- Covers the right half of an electrical box in a cabinet's front. Up to 47 l/min of nitrogen sweeps the box and must escape through the door, near the top.
- Opening 535 × 611 mm. The jamb lies 22 mm behind the cabinet's face and carries a gasket that is 3 mm thick when squeezed. The jamb reaches 15 mm into the opening.
- Three surface hinges on the right, 236 mm apart, each with two M5 screws 26 mm apart, 17 mm in from the opening's edge. A tapped bar behind the skin takes them.
- A quarter-turn latch at mid-height on the left: barrel 22 mm, pawl reach 33 mm.
- No finger may reach live parts.
- 12 a year.

A pan folded from 1.52 mm brushed 304 is stiff and gives the gasket a continuous edge. Its face is 531 × 607 mm, 2 mm clear all round. The flanges are 19 mm deep, so with 3 mm of gasket they meet the jamb at 22 mm. They stop about 3 mm short of the corners for the brake, and the corners are welded shut.

Twelve slots of 77 × 6.5 mm near the top let the nitrogen out. Their 5,900 mm² pass 47 l/min at 0.13 m/s, so no pressure builds up, and 6.5 mm is too narrow for a finger.

The latch's hole is 22.4 mm and lies 40 mm from the opening's left edge. The pawl then reaches to 7 mm from that edge and laps the jamb by 8 mm. Six 5.5 mm holes take the hinge screws.

The part in CadQuery (millimetres):

```python
"""Right upper door, seen from the front with y up, about its own middle.
The opening, slots and latch are given from the cabinet's middle and the floor."""

import cadquery as cq

SKIN = 1.52
TUBE = 38
GAP = 2  # round doors and between panels
CLEAR = {3: 3.4, 4: 4.5, 5: 5.5, 6: 6.6, 10: 11}
HEIGHT = 2280
LINTEL_Z = 1593
HEAD_Z = LINTEL_Z + TUBE
TOP_Z = HEIGHT - TUBE
DOOR_DEEP = 19
HEAD_MULLION_W, FASCIA_X = 84, 577
OPENING = (HEAD_MULLION_W / 2, FASCIA_X, HEAD_Z, TOP_Z)
HINGE_HOLE = 16
HINGE_HOLES = 26
HINGE_PITCH = 236
LOUVRE, LOUVRE_PITCH, LOUVRE_Z = (77, 6.5), (96, 24.5), 2194
UPPER_LATCH = (82, 1933)
PANEL_HOLE = 22.4


def row(pitch, count, middle=0):
    return [middle + pitch * (k - (count - 1) / 2) for k in range(count)]


def folded(length, across, deep, t):
    """A sheet along x with its face on z = 0 and both sides bent down at an inside radius of one thickness."""
    outside = (
        cq.Workplane("XY")
        .rect(length, across)
        .extrude(-deep)
        .edges("|X and >Z")
        .fillet(2 * t)
    )
    inside = (
        cq.Workplane("XY", origin=(0, 0, -t))
        .rect(length, across - 2 * t)
        .extrude(t - deep)
        .edges("|X and >Z")
        .fillet(t)
    )
    return outside.cut(inside)


def pan(w, h, deep, t=SKIN):
    """A panel with its face on z = 0 and four flanges folded back, relieved at the corners."""
    # The corners are then welded shut and ground round; they are drawn open
    relief = 4 * t + 0.6
    upright = folded(h - relief, w, deep, t).rotate((0, 0, 0), (0, 0, 1), 90)
    return folded(w - relief, h, deep, t).union(upright)


HINGE_IN = HINGE_HOLE - GAP / 2  # a hinge's screws from the edge of its door or post

x0, x1, z0, z1 = OPENING
w, h = x1 - x0, z1 - z0
middle = (x0 + x1) / 2, (z0 + z1) / 2
hinge_x = w / 2 - GAP - HINGE_IN

hinge_holes = (
    cq.Workplane("XY")
    .pushPoints([(hinge_x, y) for hinge in row(HINGE_PITCH, 3) for y in row(HINGE_HOLES, 2, hinge)])
    .circle(CLEAR[5] / 2)
    .extrude(-SKIN)
)
louvres = (
    cq.Workplane("XY", origin=(0, LOUVRE_Z - middle[1], 0))
    .rarray(*LOUVRE_PITCH, 4, 3)
    .slot2D(*LOUVRE)
    .extrude(-SKIN)
)
latch_hole = (
    cq.Workplane("XY")
    .center(UPPER_LATCH[0] - middle[0], UPPER_LATCH[1] - middle[1])
    .circle(PANEL_HOLE / 2)
    .extrude(-SKIN)
)

result = (
    pan(w - 2 * GAP, h - 2 * GAP, DOOR_DEEP)
    .cut(hinge_holes)
    .cut(louvres)
    .cut(latch_hole)
)
```
